After soldering, a board is cooled by air from a thin bendable tube beside the table. The part wanted here stands on the machine's deck, brings the air up and holds the tube.

- Deck: 2 mm steel with a 10.5 mm hole.
- Air: 4 bar, through a push-in fitting from below with an M10 × 1.5 thread 10 mm long.
- Tube: 2.4 mm outside, cemented in, pointing up.
- The moving table's edge passes 34.5 mm from the hole's axis. Its top is 57 mm above the deck, and the tube must arch over it.
- The setter bends the tube by hand; the part must not rock.

Quantity: 200 a year.

The air fitting can do two jobs. Screwed up through the deck, it has 8 mm of thread left for the post, so it feeds the post and clamps it down without other screws. Its shoulder seats on the deck, not on the post, so air could creep down the parallel thread and out under the foot: the fitting goes in with liquid thread sealant. A foot 28 mm across spreads the clamping on the thin deck and stops rocking.

The post is turned from aluminium bar, 25 mm across and 53 mm high. That starts the tube close to table height, and leaves 20 mm between foot and table.

An 8.5 mm drill from below makes the thread's core and the air way in one go, 39 mm deep. The small 2.5 mm hole then has only 12 mm to cross, instead of the whole height, and fits the tube closely for the cement. The air pushes on the tube with only 0.4 × 4.5 = 1.8 N. A shallow cup, 13 mm across and 2 mm deep, surrounds the tube at the top.

CAD program (build123d, mm):

```python
"""Nozzle post. Brings cooling air up through the deck to a bendable tube."""

from build123d import *

UP = (0, 0, 1)
DOWN = (0, 0, -1)
UNDER = (Align.CENTER, Align.CENTER, Align.MAX)
NOZZLE_STEPS, NOZZLE_CUP = [(28, 4), (25, 53)], (13, 2)
NOZZLE_BORE, NOZZLE_WAY, NOZZLE_NECK, STUD_THREAD = 8.5, 2.5, 14, 12


def facing(points, way=UP):
    """A place at each point, its z axis along way."""
    return [Plane(point, z_dir=way).location for point in points]


def drill(points, d, depth, way=UP):
    """Holes whose mouths lie at the points and look along way."""
    with Locations(*facing(points, way)):
        Cylinder(d / 2, depth, align=UNDER, mode=Mode.SUBTRACT)


def turned(profile, mode=Mode.ADD):
    """Revolves (diameter, z) points about the z axis."""
    with BuildSketch(Plane.XZ, mode=Mode.PRIVATE) as section:
        Polygon(*[(d / 2, z) for d, z in profile], align=None)
    revolve(section.sketch, Axis.Z, mode=mode)


def stepped(steps):
    """Turned steps, each with a chamfer at its top."""
    profile, z = [(0, 0)], 0
    for d, top in steps:
        profile += [(d, z), (d, top - 1), (d - 2, top)]
        z = top
    turned(profile + [(0, z)])


top = NOZZLE_STEPS[-1][1]
with BuildPart() as post:
    stepped(NOZZLE_STEPS)
    drill([(0, 0, 0)], 10, STUD_THREAD, DOWN)  # M10
    drill([(0, 0, 0)], NOZZLE_BORE, top - NOZZLE_NECK, DOWN)
    drill([(0, 0, top)], NOZZLE_WAY, top)
    drill([(0, 0, top)], *NOZZLE_CUP)

result = post.part
```
